- Keeps the balls of one wheel-bearing row apart. Two rows to a bearing, 200,000 a year.
- Fourteen 12 mm balls on a 64 mm circle; their centres are the datum plane.
- The row must hold together as a unit while it is handled and pushed into the bearing from one end.
- On the side toward the other row, the outer ring narrows to 67 mm across from 6 mm past the datum, and the turning hub inside is 52 mm across. The other row is 31 mm away and has the same cage, facing this one.
- Loads are small: the balls only nudge it as they speed up and slow down.
- Grease for life, -40 °C to well above 80 °C near the brake.

Neighbouring balls are only 2.2 mm apart, so there is no room for a riveted steel cage with two halves. A one-piece comb in PA6-GF30 fits, runs quietly in grease and stands the heat.

The body lies on the side toward the other row and reaches 9 mm from the ball centres; two cages then leave 13 mm between them. There it is 57 to 64.8 mm across, which clears both the hub and the outer ring's narrow part.

The pockets are spheres of 12.2 mm, so each ball has 0.1 mm of play all round. They reach 1.7 mm past the balls' centres, where the opening has shrunk to 11.7 mm. A 12 mm ball therefore snaps in and stays, and the filled row can be handled as one piece.

On the mould's 12.2 mm cores that undercut is about 0.24 mm a side. With solid fingers the cage could not be stripped off them: each finger stands between two cores with no room to bend, and its 2.5 mm tip would have to pass a gap of 2.0 mm. Each finger therefore has a slot down its middle, right through from the bore to the outside, 0.6 mm wide and 5 mm deep from the tip, formed by blades that are drawn back before the cores. Its two halves can then give way by 0.24 mm each, at a strain of about 1.3 % where the finger is narrowest. At the outside they are twice as thick and must give way by 0.28 mm, at about 2.5 %. PA6-GF30 breaks at about 3 % when cold, but only above 5 % when as warm as it leaves the mould, so the cage must be stripped off warm.

The model, in FreeCAD:

```python
"""Ball cage."""

import FreeCAD as App
import Part
from FreeCAD import Vector

BALLS = 14
BALL_R = 32
CAGE, POCKET_D = [(28.5, -9), (32.4, -9), (32.8, -5), (34.2, -1), (34.1, 1.7), (30, 1.7)], 12.2  # its round pockets reach past the balls' middles and snap over them
SLOT_W, SLOT_DEPTH = 0.6, 5  # splits each finger from its tip, so that its halves give way when the cage is stripped off the mould's cores

ORIGIN = Vector(0, 0, 0)
AXIS = Vector(0, 0, 1)

# poles along the cage's radius, seam on top, clear of the cage
pocket = Part.makeSphere(POCKET_D / 2).rotated(ORIGIN, Vector(0, 1, 0), -90)
pocket = pocket.translated(Vector(BALL_R, 0, 0))
pockets = [pocket.rotated(ORIGIN, AXIS, 90 + i * 360 / BALLS) for i in range(BALLS)]

# midway between the balls, right through from the bore to the outside
slot = Part.makeBox(
    8, SLOT_W, 2 * SLOT_DEPTH, Vector(BALL_R - 4, -SLOT_W / 2, CAGE[-1][1] - SLOT_DEPTH)
)
slots = [slot.rotated(ORIGIN, AXIS, 90 + (i + 0.5) * 360 / BALLS) for i in range(BALLS)]

# the profile stands at a ball, so that the seam between the fingers falls into its pocket
points = [Vector(0, r, z) for r, z in CAGE]
profile = Part.Face(Part.makePolygon(points + points[:1]))
cage = profile.revolve(ORIGIN, AXIS, 360).cut(pockets).cut(slots)

result = cage
Part.show(result)
```
